Design the wet rotor of a small chemical pump, driven by magnets through a closed plastic cup.

Positions are along the axis from the plane where housing and cup meet, negative toward the inlet.

- Housing: 42 mm bore, floor at −22.5 mm, with a 14 mm inlet in its centre. A fixed hub, 7.8 mm across, stands from −18 to −10.5 mm.
- Fixed steel spindle, 4 mm, on the axis. A thrust washer ends at −9.7 mm; the cup's stop is at +18 mm.
- Driven magnet: a ring 24 mm outside and 13 mm long, starting at +4 mm. Its bore has a flat, 0.5 mm deep, and tapers by 0.6° a side, from 9.96 mm at +4 mm to 9.69 mm at +17 mm.

It runs at 9,000 rpm with 0.12 N m and should pass 5 litres a minute against about 60 kPa. The liquid is water with pesticides or fertiliser, and is the only lubricant. 60,000 a year.

Water is the only lubricant and the bore runs on steel, so the plastic must not swell. Nylon would. I mould the rotor in PPS-GF40, which takes up almost no water and withstands these chemicals.

- **Vanes:** six, open toward the inlet, so the mould pulls straight off. They reach 18.4 mm radius. At 9,000 rpm the tips run at 17 m/s, and ½ρu² is about 150 kPa at no flow, against the 60 kPa needed. They end 0.5 mm above the housing's floor and start at 6 mm radius, clear of the fixed hub.
- **Disc:** 38 mm across and 2.5 mm thick. It carries the vanes and runs 0.2 mm from the thrust washer.
- **Stem:** 10 mm at its foot, with a flat and the same taper as the magnet's bore. It is 0.04 mm oversize all along, a press fit for the magnet. It ends 0.3 mm before the cup's stop.

The bore is 4.2 mm at the disc and widens to about 4.7 mm at the far end for mould draft. That play, and wear, have to be tested.

The bore has one even taper of 0.5° a side from end to end, because the core pin leaves by the stem's end. With a steeper taper of its own up to the magnet's shoulder, the bore would step in there, from 4.50 to 4.44 mm, and catch the pin.

The part in CadQuery (millimetres):

```python
"""Impeller. The plane where housing and cup meet is at z = 63; the inlet lies toward lower z."""

import math
import cadquery as cq

VOLUTE = (38, 63)
CUP_END = 88


def tan(angle):
    return math.tan(math.radians(angle))


def inset(points, by):
    """The same outline, counterclockwise, moved inward."""
    spots = [cq.Vector(*p) for p in points]
    moved = []
    for a, b, c in zip(spots[-1:] + spots, spots, spots[1:] + spots):
        u, v = (a - b).normalized(), (c - b).normalized()
        at = b + (u + v) * (by / v.cross(u).z)
        moved.append((at.x, at.y))
    return moved


IMPELLER_BACK, MAGNET_Z = VOLUTE[1] - 7, (VOLUTE[1] + 4, CUP_END - 8)

tip, end = VOLUTE[0] + 3, CUP_END - 7.3

impeller = (
    cq.Workplane("XZ")
    .polyline([
        (0, IMPELLER_BACK - 2.5),
        (19, IMPELLER_BACK - 2.5),
        (19, IMPELLER_BACK),
        (6.3, IMPELLER_BACK),
        (6.1, MAGNET_Z[0]),
        (0, MAGNET_Z[0]),
    ])
    .close()
    .revolve(360, (0, 0), (0, 1))
    .edges(cq.selectors.RadiusNthSelector(1))
    .fillet(1)
)

# A shaft with a driving flat
length = end - MAGNET_Z[0]
flat = (
    cq.Workplane("XZ")
    .polyline([
        (-10, MAGNET_Z[0]),
        (4.5, MAGNET_Z[0]),
        (4.5 - length * tan(0.6), end),
        (-10, end),
    ])
    .close()
    .extrude(10, both=True)
)
stem = (
    cq.Workplane("XY", origin=(0, 0, MAGNET_Z[0]))
    .circle(5)
    .extrude(length, taper=0.6)
    .intersect(flat)
)
impeller = impeller.union(stem)

# the whole bore in one taper, so that the core pin leaves by the stem's end
depth = end - (IMPELLER_BACK - 2.5)
bore = cq.Solid.makeCone(
    2.1, 2.1 + depth * tan(0.5), depth, cq.Vector(0, 0, IMPELLER_BACK - 2.5), cq.Vector(0, 0, 1)
)
impeller = impeller.cut(cq.Workplane(obj=bore))

outline = [(6, 1), (13, 0.5), (18, -4), (18.2, -1.6), (13.8, 2.4), (6, 3)]
height = IMPELLER_BACK - 2 - tip
vane = (
    cq.Workplane("XY", origin=(0, 0, tip))
    .polyline(inset(outline, height * tan(0.8)))
    .close()
    .workplane(offset=height)
    .polyline(outline)
    .close()
    .loft(ruled=True)
)
for k in range(6):
    impeller = impeller.union(vane.rotate((0, 0, 0), (0, 0, 1), 360 * k / 6))

result = impeller
```
